- Carries a fixed aluminium sleeve on a shaft that swings 180° inside it, up to 20 cycles a minute; one near each end of the sleeve
- Shaft: 28.00 mm, hard chromed and polished
- Seat in the sleeve: 33.00 mm
- Length free at the tighter end: 3.35 mm, between a steel shim (26 × 37 mm), which this bush runs against, and a seal groove
- Loads from hoses: 41 N across the shaft, or 50 N along it onto the shim
- Film of lithium-soap grease, renewed at seal changes; indoors, 5 to 50 °C
- 1,200 a year

With so little length to spare, the bush is 2.5 mm wide. Its edges are chamfered 0.3, which leaves a land of 1.9 mm. The pressure is 41 / (28 × 1.9) = 0.8 MPa, and 0.3 MPa on the end face against the shim. Phosphor bronze takes that on polished chrome with a film of grease.

The outside is 33.03, a press fit of 0.03. The bore is 28.06. Even if the whole interference passes through to the bore, 0.03 mm of running clearance remains.

Bore and outside are turned from bar in one chucking, so they are concentric and the sleeve sits true to the shaft. The bush is then parted off and faced.

CAD program (CadQuery, mm):

```python
"""Guide bush."""

import cadquery as cq

EDGE = 0.3
FEED_D = 28
BUSH_D, BUSH_W, BUSH_PLAY, BUSH_GRIP = 33, 2.5, 0.06, 0.03  # two bronze bushes carry the sleeve, and take the pull of the hoses


def make_ring(inner_d, outer_d, thickness):
    return cq.Workplane("XY").circle(outer_d / 2).circle(inner_d / 2).extrude(thickness)


bush = (
    make_ring(FEED_D + BUSH_PLAY, BUSH_D + BUSH_GRIP, BUSH_W)
    .edges("%CIRCLE")
    .chamfer(EDGE)
)

result = bush
```
